- Holds the battery of a small quadcopter under its circuit board. Ten a year.
- Datum: board centre and underside; front is -y. The floor is 12.5 mm below.
- Battery: a soft pouch 14 x 20 x 5 mm, 2.5 g, long side front to back, centred.
- Under the board at the front: a switch 9 mm wide and 3.5 mm deep, from y = -9.4 to -5.8. At the back: a socket 1.75 mm deep, from y = 6.3 to 9.
- Battery leads, 0.7 mm thick, enter the board at x = ±6.1, y = -4.7.
- Low soldered parts cover the middle of the board.
- Landing pulls the battery down with 1.25 N. The pouch must not be pressed against hard edges.

A pouch cell wants a soft, even hold, and the board's underside is lumpy. Double-sided foam tape solves both: it beds over the low parts and sticks to board and battery without a bracket.

The switch sets the thickness. It is 3.5 mm deep and the battery passes beneath it, so 4 mm of foam leaves 0.5 mm between them and keeps the pouch 3.5 mm off the floor.

In plan the pad is 10 x 11 mm. That stops 0.3 mm short of the switch, 0.8 mm short of the socket and about 0.75 mm from the leads. On landing, 1.25 N over 109 mm² is about 11 kPa, a light load for foam tape. The corners are rounded to 1 mm so that they do not start to peel. It is cut to outline from the tape.

The model, in CadQuery:

```python
"""Battery pad. Foam tape; it beds over the low parts under the board.

Here z = 0 is the face on the battery; the board's underside is at z = 4.
"""

import cadquery as cq

PAD_W, PAD_L, PAD_T, PAD_CORNER = 10, 11, 4, 1                  # foam tape over the battery's middle

result = (
    cq.Workplane("XY")
    .box(PAD_W, PAD_L, PAD_T, centered=(True, True, False))
    .edges("|Z")
    .fillet(PAD_CORNER)
)
```
